- Pins a lander's leg members to its frame: two under each leg's braces, one over its main strut. Nine a year.
- Datum: the mounting face; the pin's axis is parallel to it, 37 mm away.
- The pin is 12 mm, with 46.3 mm between its head and its clip.
- The leg's eye is a ball of 20 mm radius; with its bushes it is 30 mm wide, and it swings about the pin.
- The frame's plates, 8 and 10 mm thick, have two 9 mm holes 12 mm to each side of the pin's middle, square to the pin. M8 x 20 screws come through.
- At touchdown the strut pushes with 5 kN, 37° from square to the plate. A brace pulls with 1.7 kN, of which 0.7 kN acts along the pin.

One fork has to suit both plates and both kinds of load, so it is milled from a solid 6061-T6 block, with the two pin holes reamed in line.

The slot is 30.3 mm wide, 0.3 mm more than the eye, and the fork 46 mm, which suits the pin. That leaves cheeks of 7.85 mm. The strut's 5 kN bears on them with 5,000/(2 x 12 x 7.85) = 27 MPa. The braces' side thrust bends one cheek at its root with 700 x 22/(44 x 7.85²/6) = 34 MPa.

The base is 15 mm thick: the eye clears it by 2 mm, and the M8 screws find 10 to 12 mm of thread. The cheeks narrow from 44 mm at the base to 26 mm at the pin, with 10 mm blends that a normal cutter leaves.

CAD program (build123d, mm):

```python
"""Leg clevis. Stands on z = 0, its pin along Y."""

import math
from build123d import *

CUTTER_BLEND = 10
PIVOT_H, CLEVIS_GAP, CLEVIS_W, CLEVIS_HOLES, CLEVIS_BASE = 37, 30.3, 46, 12, (22, 15)
LEG_PIN = 12
UP, DOWN = (0, 0, 1), (0, 0, -1)
ON = (Align.CENTER, Align.CENTER, Align.MIN)


def trace_lines(points):
    """Lines through the points; a third number is the radius of the arc that leads to its point, positive to the left."""
    for a, b in zip(points, points[1:]):
        if math.dist(a[:2], b[:2]) < 1e-6:
            continue
        if len(b) == 3:
            RadiusArc(a[:2], b[:2], -b[2])
        else:
            Line(a[:2], b)


def outline(points, plane=Plane.XY, lead_in=0, blended=()):
    """A closed outline; lead_in chamfers its square outside corners, and the blended corners have room for the cutter."""
    with BuildSketch(plane) as sketch:
        with BuildLine():
            trace_lines([*points, points[0]])
        make_face()
        if blended:
            fillet(sketch.vertices().filter_by(lambda v: any(math.dist((v.X, v.Y), point) < 1e-6 for point in blended)), CUTTER_BLEND)
        if lead_in:
            face, corners = sketch.sketch_local.face(), []
            for vertex in sketch.vertices():
                around = [face.is_inside(Vector(vertex) + Vector(dx, dy)) for dx in (-0.05, 0.05) for dy in (-0.05, 0.05)]
                edges = [e for e in sketch.edges() if e.distance_to(vertex) < 1e-6]
                square = all(e.geom_type == GeomType.LINE and e.length > 2.5 * lead_in for e in edges) and abs(edges[0].tangent_at().dot(edges[1].tangent_at())) < 1e-6
                if sum(around) == 1 and square and vertex.X > 0:
                    corners.append(vertex)
            if corners:
                chamfer(corners, lead_in)
    return sketch.sketch


def at(origin, z=UP, x=None):
    return Plane(origin, x_dir=x, z_dir=z).location


def holes(places, diameter, depth=None):
    """Holes down from each place; through all without a depth."""
    with Locations(*places):
        Hole(diameter / 2, depth)


base, boss = CLEVIS_BASE, 13
with BuildPart() as clevis:
    side = [(-base[0], 0), (base[0], 0), base, (boss, 30), (boss, PIVOT_H), (0, PIVOT_H + boss, boss), (-boss, PIVOT_H, boss), (-boss, 30), (-base[0], base[1])]
    extrude(outline(side, Plane.XZ, blended=[side[3], side[7]]), CLEVIS_W / 2, both=True)
    with Locations((0, 0, base[1])):
        Box(60, CLEVIS_GAP, 60, align=ON, mode=Mode.SUBTRACT)
    holes([at((0, 0, PIVOT_H), (0, 1, 0))], LEG_PIN)
    holes([at((x, 0, 0), DOWN) for x in (-CLEVIS_HOLES, CLEVIS_HOLES)], 8, base[1])

result = clevis.part
```
